Under each thumb of a water-filled toy sits a pump, and this part is what the thumb presses. Heights are from the case's flat face, diameters about the pump's axis.

- Seat on the case: a boss 18.6 across and 1 high, its top edge rounded 0.5, with water ports between 3.5 and 6.9 mm from the axis.
- Clamping ring, fixed to the case: recess 22.2 across with its roof at 1.7; bore 19.4, its edges rounded 0.3; top at 3.1.
- One press drives out about 1 ml with at most 10 N, and the part returns by itself, drawing water back in.
- A push of 30 N must end on the seat, with the pressed face still above the clamping ring.
- No leak, and no pulling out by a child.
- It may rise 15 mm above the face.
- It shows an animal mark.
- Always wet inside; 600,000 a year.

A moulded TPE cup of about 60 Shore A can be pump, seal and return spring at once, with nothing sliding. The crown is 18.8 mm across and 10.5 mm high. Its core, 3.5 mm thick, meets the seat after 6 mm, when the crown still stands 1.4 mm above the clamping ring. That stroke sweeps 1.46 ml over the 17.6 mm bore. The folding skirt keeps part of it, and I estimate that 1.1 ml leaves.

The core is thick so that a small thumb moves the whole crown, and the rim thins to 1.5 mm. The skirt is 0.6 mm thick and bowed outward by 0.4 mm, so it rolls out instead of buckling inward.

The flange is 1.7 mm thick with a 0.3 mm bead on each face. The clamping ring squeezes this 2.3 mm to 1.7, or 26%. The flange also hooks 0.5 mm over the boss, against pulling. The mark is a paw, raised 0.4 mm. Force and pull-out remain to be tested.

CAD program (FreeCAD, mm):

```python
"""Button."""

import math

import FreeCAD as App
import Part
from FreeCAD import Vector

ROOT = 0.5
CROWN_D, CROWN_H, CROWN_EDGE = 18.8, 10.5, 1.5  # TPE, 60 Shore A
CROWN_T, CORE_D, RIM_T = 3.5, 9, 1.5  # a thick core, so that a small thumb moves the whole crown, and a thin rim
SKIRT, BULGE = 0.6, 0.4
FLANGE_D, FLANGE_T, BEAD_D, BEAD_R = 21.2, 1.7, 20.4, 0.3  # the welded bezel squeezes flange and beads from 2.3 to 1.7
SEAT_D, SEAT_H = 18.6, 1  # the flange hooks round the seat, 1.7 thick behind a gap of 1.1; the crown's core stops on the seat
PAW_H = 0.4
TOES = ((2.3, 4.2, 3.5, 5.4, 5), (5.5, 0.8, 3, 4.2, 15))  # x, y, width, length, splay
PAD = ((0, -0.4), (3, -1.3), (4.8, -4.2), (4.1, -6.4), (2.2, -7.1), (0, -6.4))  # right half

# Cup with a thick crown and a bowed skirt, and a flange with a sealing bead on each side
r, ceiling, waist = CROWN_D / 2, CROWN_H - RIM_T, (FLANGE_T + CROWN_H - CROWN_EDGE) / 2
bend = CROWN_EDGE * math.sqrt(0.5)
bow = ((ceiling - waist) ** 2 + BULGE**2) / (2 * BULGE)  # radius of the skirt's arcs


def root_fillet(bulge_x, z, radius):
    """Points of the fillet from the level z to the skirt's arc; radius > 0 lies outside the arc, < 0 inside."""
    centre = Vector(bulge_x - bow, 0, waist)
    rise = z + radius - waist
    middle = centre + Vector(math.sqrt((bow + radius) ** 2 - rise**2), 0, rise)
    start = Vector(middle.x, 0, z)
    end = centre + (middle - centre) * (bow / (bow + radius))
    towards_corner = (start - middle) + (end - middle)
    towards_corner.normalize()
    return start, middle + towards_corner * abs(radius), end


inner = root_fillet(r + BULGE - SKIRT, ceiling, -ROOT)
outer = root_fillet(r + BULGE, FLANGE_T, BEAD_R)
flange = Part.makePolygon([
    Vector(r - SKIRT, 0, FLANGE_T),
    Vector(r - SKIRT, 0, SEAT_H),
    Vector(SEAT_D / 2, 0, SEAT_H),
    Vector(SEAT_D / 2, 0, 0),
    Vector(FLANGE_D / 2, 0, 0),
    Vector(FLANGE_D / 2, 0, FLANGE_T),
    outer[0],
])
skirt_outside = Part.Arc(outer[2], Vector(r + BULGE, 0, waist), Vector(r, 0, ceiling))
crown_edge = Part.Arc(
    Vector(r, 0, ceiling),
    Vector(r - CROWN_EDGE + bend, 0, CROWN_H - CROWN_EDGE + bend),
    Vector(r - CROWN_EDGE, 0, CROWN_H),
)
crown = Part.makePolygon([
    Vector(r - CROWN_EDGE, 0, CROWN_H),
    Vector(0, 0, CROWN_H),
    Vector(0, 0, CROWN_H - CROWN_T),
    Vector(CORE_D / 2, 0, CROWN_H - CROWN_T),
    Vector(r - CROWN_EDGE, 0, ceiling),
    inner[0],
])
skirt_inside = Part.Arc(inner[2], Vector(r + BULGE - SKIRT, 0, waist), Vector(r - SKIRT, 0, FLANGE_T))
profile = Part.Wire([
    *flange.Edges,
    Part.Arc(*outer).toShape(),
    skirt_outside.toShape(),
    crown_edge.toShape(),
    *crown.Edges,
    Part.Arc(*inner).toShape(),
    skirt_inside.toShape(),
])
button = Part.Face(profile).revolve(Vector(0, 0, 0), Vector(0, 0, 1), 360)
beads = [Part.makeTorus(BEAD_D / 2, BEAD_R, Vector(0, 0, z)) for z in (0, FLANGE_T)]

# Paw: four domed toes and a pad
toes = []
for x, y, width, length, splay in TOES:
    for side in (-1, 1):
        ellipse = Part.Ellipse(Vector(0, 0, 0), length / 2, width / 2).toShape()
        toe = Part.Face(Part.Wire([ellipse])).extrude(Vector(0, 0, PAW_H))
        top = max(toe.Edges, key=lambda edge: edge.CenterOfMass.z)
        toe = toe.makeFillet(0.9 * PAW_H, [top])
        toe.Placement = App.Placement(
            Vector(side * x, y, CROWN_H), App.Rotation(Vector(0, 0, 1), 90 - side * splay)
        )
        toes.append(toe)
spline = Part.BSplineCurve()
spline.interpolate(
    Points=[Vector(x, y, CROWN_H) for x, y in [*PAD, *[(-x, y) for x, y in PAD[-2:0:-1]]]],
    PeriodicFlag=True,
)
pad = Part.Face(Part.Wire([spline.toShape()])).extrude(Vector(0, 0, PAW_H))

result = button.multiFuse([*beads, *toes, pad]).removeSplitter()
Part.show(result)
```
